Lowest frame plate of an indoor delivery robot, 54 kg loaded; 3,000 a year. Positions are x/y from its middle, y rearward, in mm. A rounded skirt, 404 × 474 inside, surrounds it.

Passing through: tyres 165 × 45 at ±160/−45; their 90 mm brakes, reaching in to x 119; axle clamps, x 88–118, y −68 to −22, and the arm tails behind them, to y 12; arm ears 32 wide at y −108, x 11–20 and 106–115; castor plates 60 square at ±63/−167, which dip and lean 10°, and their 75 mm wheels, which trail by 22 and rise up to 3.5 above the plate; a 16 mm hose at 0/−88; leads at 140/−188.

Carried: rear castors, M6 on 48 square at ±100/160; pillars, M6, ±124/−108 and ±158/122; shaft blocks, M6, ±124/−131; battery tray, M4, ±30/50 and ±30/190; board, M3, ±60/−63 and ±60/21; camera, M4, ±12/−200; buffers, M4, ±74/−79; plug sockets 16 × 8 at 140/−160 and 150/155, M3 at ±12.

A key must reach screws above at ±170/90, ±118/−183, ±145/113 and ±74/203.

This plate has many openings of odd shape, so I cut it by laser from mild steel and zinc-plate it against wet floors. No press tool is needed.

It is 4 mm thick. That gives an M4 thread nearly six turns and an M3 thread eight, so camera, buffers and plug sockets screw straight into the plate. M6 would get only four turns, so the rear castors' holes take clinch nuts.

The outline is 388 × 468 mm with 156 mm corners. It stays 3 mm inside the skirt at front and rear and backs it against a kick. The tyre cut-outs run out through the edge.

Each front castor gets a 92 mm hole, since its plate is about 81 mm across its rounded corners. The hole lies 7.5 mm ahead of the castor, which leans as the arm swings. The wheel needs this room too: swivelled ahead while the arm's nose is up, it comes through the hole and passes 4 mm from its edge. Between the two holes a 34 mm web remains. Ten-millimetre holes let the key through to the skirt screws.

CAD program (CadQuery, mm):

```python
"""Chassis plate."""

import math
import cadquery as cq

HATCH_Y = 216


def pair(x, y):
    return [(x, y), (-x, y)]


def grid(dx, dy, at=(0, 0)):
    return [(at[0] + i * dx / 2, at[1] + j * dy / 2) for j in (-1, 1) for i in (1, -1)]


CHASSIS_T = 4
SHEET_T = 2
CHASSIS_Z = 82
CHASSIS_TOP = CHASSIS_Z + CHASSIS_T
PIVOT_X, PIVOT_Y = 124, -108  # the front pillars stand over the ends of the bogies' shaft
PILLARS = pair(PIVOT_X, PIVOT_Y) + pair(158, 122)
CLEAR = {3: 3.4, 4: 4.5, 5: 5.5, 6: 6.6}  # clearance holes, ISO 273 medium
CLINCH_HOLE = {3: 4.2, 4: 5.4, 6: 8.7}
SKIRT_SCREWS = pair(170, 90) + pair(118, -183) + pair(145, 113) + pair(74, 203)  # from below, four to each skirt
FRONT_SOCKET = (140, -160)
REAR_SOCKET = (150, 155)
SONAR_WAY_Y = -188  # the sonars' leads pass the edge of the chassis
SOCKET_CUT = (16, 8)
SOCKET_SCREWS = pair(12, 0)
TYRE_D = 165
TRACK = 320
AXLE_Y = -45
AXLE_Z = TYRE_D / 2
AXLE_SHOULDER = 42
BRAKE_D = 90
FRONT_CASTOR = (75, 100)
CASTOR_HOLES = 48
BOGIE_X = 63
BOGIE_Z = FRONT_CASTOR[1]
FRONT_CASTORS, REAR_CASTORS = pair(BOGIE_X, -167), pair(100, 160)
CASTOR_ROOM, CASTOR_LEAN = 92, (0, -7.5)  # hole in the chassis, and how far it lies ahead of a front castor, which leans as the bogie swings
CLAMP_GAP = 1
CLAMP = (30, 45, BOGIE_Z - AXLE_Z - CLAMP_GAP / 2)
CLAMP_X = TRACK / 2 - AXLE_SHOULDER - CLAMP[0] / 2  # the shoulder of the axle's flats bears on the clamp
PIVOT_BLOCK, PIVOT_BLOCK_SCREW = (16, 45, 25), (0, -23)
PIVOT_Z = CHASSIS_Z - PIVOT_BLOCK[2] / 2  # low, so that pulling doesn't lift the front castors; far enough ahead to bear both brakes
BUSH_L = 9
BUSH_FLANGE = (24, 1)
PIVOT_SPACER = (20, 16.2, 20)
END_PLAY = 0.8
EYE_R, EAR_SPAN = 16, PIVOT_X - PIVOT_BLOCK[0] / 2 - PIVOT_SPACER[2] / 2 - 2 * BUSH_FLANGE[1] - END_PLAY
SWING = 10  # degrees each way, 18 mm between tyre and front castor; the foot or the crest of a 12 degree ramp takes 9
BOGIE_BUFFER, BOGIE_BUFFER_X = (15, 8), 74
BATTERY = (130, 180, 100)
PAD_T = 6
PAD_SQUEEZE = 2
TRAY_MOUTH = HATCH_Y - SHEET_T
BATTERY_Y = TRAY_MOUTH - PAD_T + PAD_SQUEEZE - BATTERY[1] / 2
TRAY_STUDS = grid(60, 140, (0, BATTERY_Y))
DRAIN = (0, -88)
DRAIN_COLLAR = 20
CAMERA_FEET = pair(12, -200)
BOARD_LIFT = 12
BOARD_MARGIN = 5
POWER_BOARD, POWER_AT = (130, 94), (0, -21, CHASSIS_Z + BOARD_LIFT)  # middle of the board, and the height of its underside


def tan(degrees):
    return math.tan(math.radians(degrees))


def shifted(spots, at):
    return [(x + at[0], y + at[1]) for x, y in spots]


def board_holes(size, at=(0, 0)):
    return grid(size[0] - 2 * BOARD_MARGIN, size[1] - 2 * BOARD_MARGIN, at)


def pad(size, radius, spots=((0, 0),)):
    """Rounded rectangles as thick as the chassis."""
    return cq.Workplane("XY").pushPoints(spots).rect(*size).extrude(CHASSIS_T).edges("|Z").fillet(radius)


REAR_CASTOR_SCREWS = [spot for at in REAR_CASTORS for spot in grid(CASTOR_HOLES, CASTOR_HOLES, at)]
PIVOT_BLOCK_SCREWS = shifted(PILLARS[:2], PIVOT_BLOCK_SCREW)
SWUNG_Z = PIVOT_Z + (BOGIE_Z - PIVOT_Z) / math.cos(math.radians(SWING))  # an arm's underside over the pivot, at full swing
BOGIE_BUFFERS = pair(BOGIE_BUFFER_X, PIVOT_Y + (SWUNG_Z - CHASSIS_TOP - BOGIE_BUFFER[1]) / tan(SWING) - BOGIE_BUFFER[0] / 2)

plate = (
    pad((388, 468), 156)  # backs the skirts against a kick
    .cut(pad((80, TYRE_D + 15), 6, pair(TRACK / 2 + 12, AXLE_Y)))  # tyres
    .cut(pad((44, BRAKE_D + 12), 4, pair(TRACK / 2 - 30, AXLE_Y)))  # brakes
    .cut(pad((60, 96), 4, pair(CLAMP_X + 10, AXLE_Y + 19)))  # axle clamps and the arms' tails
    .cut(pad((BUSH_L + 3, 2 * EYE_R + 10), 3, pair(BOGIE_X + (EAR_SPAN - BUSH_L) / 2 + 0.5, PIVOT_Y)))  # outer ears
    .cut(pad((PIVOT_SPACER[2] + 2 * BUSH_L + 4, 2 * EYE_R + 10), 2, [(0, PIVOT_Y)]))  # inner ears
    .cut(pad((16, 32), 4, [(FRONT_SOCKET[0], SONAR_WAY_Y - 12)]))  # the sonars' leads
    .cut(pad(SOCKET_CUT, 1, [FRONT_SOCKET, REAR_SOCKET]))
)

plate = (
    plate.faces(">Z").workplane(origin=(0, 0, 0))
    .pushPoints(shifted(FRONT_CASTORS, CASTOR_LEAN)).hole(CASTOR_ROOM)
    .pushPoints([DRAIN]).hole(DRAIN_COLLAR)
    .pushPoints(PILLARS + PIVOT_BLOCK_SCREWS).hole(CLEAR[6])
    .pushPoints(REAR_CASTOR_SCREWS).hole(CLINCH_HOLE[6])
    .pushPoints(shifted(SOCKET_SCREWS, FRONT_SOCKET) + shifted(SOCKET_SCREWS, REAR_SOCKET)).hole(3)
    .pushPoints(SKIRT_SCREWS).hole(10)  # pass the key to the skirts' screws
    .pushPoints(CAMERA_FEET + BOGIE_BUFFERS).hole(4)
    .pushPoints(TRAY_STUDS).hole(CLEAR[4])
    .pushPoints(board_holes(POWER_BOARD, POWER_AT)).hole(CLINCH_HOLE[3])
)

result = plate
```
